In a 250 A, 690 V changeover switch built as a stack along one shaft, this insulating housing separates two poles, 22 mm to each side of its middle. From the shaft axis, it carries 35 mm rotor journals between 24 mm wide drums centred on the poles, and its two faces help clamp each pole's 3 mm copper bars: one rising on the centre line, two leaving downward 30 mm in front and behind, with 6.2 mm locating holes 16.5 mm out and 36.5 mm down. A pair of knives, 100 mm long and 16 mm wide, turns with each drum, 45° to each side of level. Earthed M5 tie rods pass 31.5 mm above, through an 11.3 mm hole in the rising bar, and 38.5 mm below; arc chutes 27 mm wide, necked to 59.6 mm high, leave through front and rear. It sees 8 kV impulses, arc heat and dusty air at 40 °C, some bars bend sideways from 48 mm out, and 40,000 are needed a year.

Arcs burn on both sides of this wall while tie rods squeeze it, so it is compression moulded in BMC, a thermoset that does not soften under the clamped copper. A 4 mm web parts the poles.

The seams lie at the bars, so everything draws along the shaft. The chute windows run out to the seams and need no slides. Deep walls have 0.75° draft and are about 4 mm thick, but the solid blocks behind the lower bars reach 13 mm and set the cure time.

One face has pockets 2.8 mm deep. The 3 mm bars stand 0.2 mm proud, so the rods clamp copper instead of closing plastic on plastic. The other face has no pockets and closes those of the next housing.

An 11 mm sleeve surrounds each rod and runs 12 mm past the bars into the next housing. With its 2 mm wall, the surface path from copper to rod is about 14 mm. The sleeves also locate the stack, and 6 mm pegs enter the lower bars' holes.

The shaft bore is 35.2 mm at its narrowest, and its boss extends 9.75 mm each way to guide the journals.

The model, in CadQuery:

```python
"""Middle housing. Z runs along the shaft from the middle of the web, and Y points up."""

from math import radians, tan
import cadquery as cq

PITCH = 44
AXIS = 88  # shaft to the ends of the terminals
DRAFT = 0.75
PLAY = 0.15
BAR_W = 25
BAR_T = 3
ROW = 30  # lower rows, before and behind the shaft
LOWER = [cq.Location((y, 0, 0), (0, 0, 180)) for y in (-ROW, ROW)]
PAD = [(BAR_W / 2, 43, 0.5), (BAR_W / 2, AXIS, 0.5)]
TOP_TERMINAL = [(12, 20, 3), (16, 24, 3), (29, 24, 5), (41, 26, 5), (41, 43, 4), *PAD]  # two-lobed common contact
LOWER_EAR = [(14, 24, 1.5), (14, 30, 1), (21, 30, 1), (21, 43, 1), *PAD]
LOWER_NOTCH = [(-4, 24, 1.5), (6, 28.5, 3), (BAR_W / 2, 35, 1.5), (BAR_W / 2, 38, 0.5), (8.5, 38, 0.8), (8.5, 43, 0.8), *PAD]
EAR_PEG_AT, EAR_PEG_D, EAR_PEG_L, POCKET_PLAY = (13.5, 36.5), 6, 4, 0.1
NIP = 0.2  # the bars stand proud of their pockets, so that the tie rods clamp the three of each seam
BODY = 94
CORNER = 6
WALL = 4
WEB = 4
FACE, INSIDE = BODY / 2, BODY / 2 - WALL
WINDOW_H, WINDOW_R = 60, 2
CHAMBER = [(9, -23, 3), (29, -INSIDE, 2), (31.5, -INSIDE, 2), (37.5, -37, 2), (INSIDE, -37, 0.6),
           (INSIDE, INSIDE, 2), (29, INSIDE, 2), (9, 23, 3)]
CORE_OUTS = [[(7.5, 26.5, 2), (24, INSIDE, 2)], [(11.5, -INSIDE, 1), (11.5, -34, 1)]]
RODS = [(0, 31.5), (0, -38.5)]
ROD_HOLE = 5.5
ROD_BOSS = 16
SLEEVE_D, SLEEVE_L = 11, 12  # locates the next housing and insulates the rod across the seam
EAR_PEGS = [(side * (ROW - EAR_PEG_AT[0]), -EAR_PEG_AT[1]) for side in (-1, 1)]
BORE = 35.2
BEARING_D = 41.5
END_FLOAT = 0.25
ROTOR_W = 24
CHUTE_W = 27


def whole(half, left=None):
    return [*half, *[(-x, y, r) for x, y, r in reversed(left or half) if x]]


def outline(half, left=None):
    """The face of a half outline and its mirror image, or that of another half."""
    corners = whole(half, left)
    points = [(x, y) for x, y, _ in corners]
    face = cq.Sketch().polygon([*points, points[0]])
    for x, y, r in corners:
        if r:
            face = face.reset().vertices(cq.selectors.NearestToPointSelector((x, y, 0))).fillet(r)
    return face.reset()


def slope(depth, angle=DRAFT):
    return depth * tan(radians(angle))


def facing(start, end):
    """A workplane at z = start that faces z = end; its x axis is reversed when it faces down."""
    way = 1 if end > start else -1
    return cq.Workplane(cq.Plane((0, 0, start), (way, 0, 0), (0, 0, way)))


def drafted(sketch, start, end):
    """A prism from z = start to z = end, which narrows toward its end."""
    return facing(start, end).placeSketch(sketch).extrude(abs(end - start), taper=DRAFT)


def pin(points, d, start, end):
    """Round bosses or cored holes from z = start to z = end, where they have narrowed to d."""
    length = abs(end - start)
    cone = cq.Solid.makeCone(d / 2 + slope(length), d / 2, length)
    return facing(start, end).pushPoints(points).eachpoint(lambda loc: cone.moved(loc), True)


def pole_side(depth):
    """Half a pole's chamber, from the middle of a web to the seam."""
    floor = WEB / 2
    body = cq.Sketch().rect(BODY, BODY).vertices().fillet(CORNER).reset()
    ledges = (
        cq.Sketch()
        .rarray(2 * INSIDE - 5, WINDOW_H + 6, 2, 2)
        .rect(8, 4)
        .reset()
        .vertices()
        .fillet(1)
        .reset()
    )
    side = drafted(body, 0, depth)
    for room in (CHAMBER, *CORE_OUTS):
        side = side.cut(drafted(outline(room), depth, floor))
    window = outline([
        (WINDOW_H / 2, floor, WINDOW_R),
        (WINDOW_H / 2 + slope(depth), floor + depth, 0),
    ])
    for x in (-FACE, FACE):
        side = side.cut(
            cq.Workplane("YZ", origin=(x, 0, 0)).placeSketch(window).extrude(2 * WALL, both=True)
        )
    return (
        side
        .union(drafted(ledges, floor, (PITCH - CHUTE_W) / 2 - 2 * PLAY))  # centre the chutes
        .union(pin([(0, 0)], BEARING_D, floor, (PITCH - ROTOR_W) / 2 - END_FLOAT))
        .cut(pin([(0, 0)], BORE, (PITCH - ROTOR_W) / 2, 0))
        .union(pin(RODS, ROD_BOSS, floor, depth))
    )


def pocket_side():
    """The half chamber that holds the three terminals."""
    seam = (PITCH + BAR_T) / 2
    bars = [
        outline(TOP_TERMINAL),
        outline(LOWER_NOTCH, LOWER_EAR).moved(LOWER[0]),
        outline(LOWER_EAR, LOWER_NOTCH).moved(LOWER[1]),
    ]
    side = pole_side(seam - NIP)
    for bar in bars:
        rim = bar.faces().val().outerWire().offset2D(POCKET_PLAY)
        pocket = (
            cq.Workplane("XY")
            .add(rim)
            .toPending()
            .extrude(-BAR_T)
            .translate((0, 0, seam))
        )
        side = side.cut(pocket)
    return (
        side
        .union(pin(EAR_PEGS, EAR_PEG_D - 2 * slope(EAR_PEG_L + BAR_T), seam - BAR_T, seam + EAR_PEG_L))
        .union(pin(RODS, SLEEVE_D - 2 * slope(SLEEVE_L + BAR_T), seam - BAR_T, seam + SLEEVE_L))
        .cut(pin(RODS, ROD_HOLE, seam + SLEEVE_L, 0))
    )


def closing_side():
    """The half chamber that clamps the terminals."""
    seam = (PITCH - BAR_T) / 2
    return (
        pole_side(seam)
        .cut(pin(EAR_PEGS, EAR_PEG_D, seam, seam - EAR_PEG_L - 0.5))
        .cut(pin(RODS, SLEEVE_D, seam, seam - SLEEVE_L - 0.5))
        .cut(pin(RODS, ROD_HOLE, seam, 0))
    )


housing = pocket_side().union(closing_side().rotate((0, 0, 0), (0, 1, 0), 180))

result = housing
```
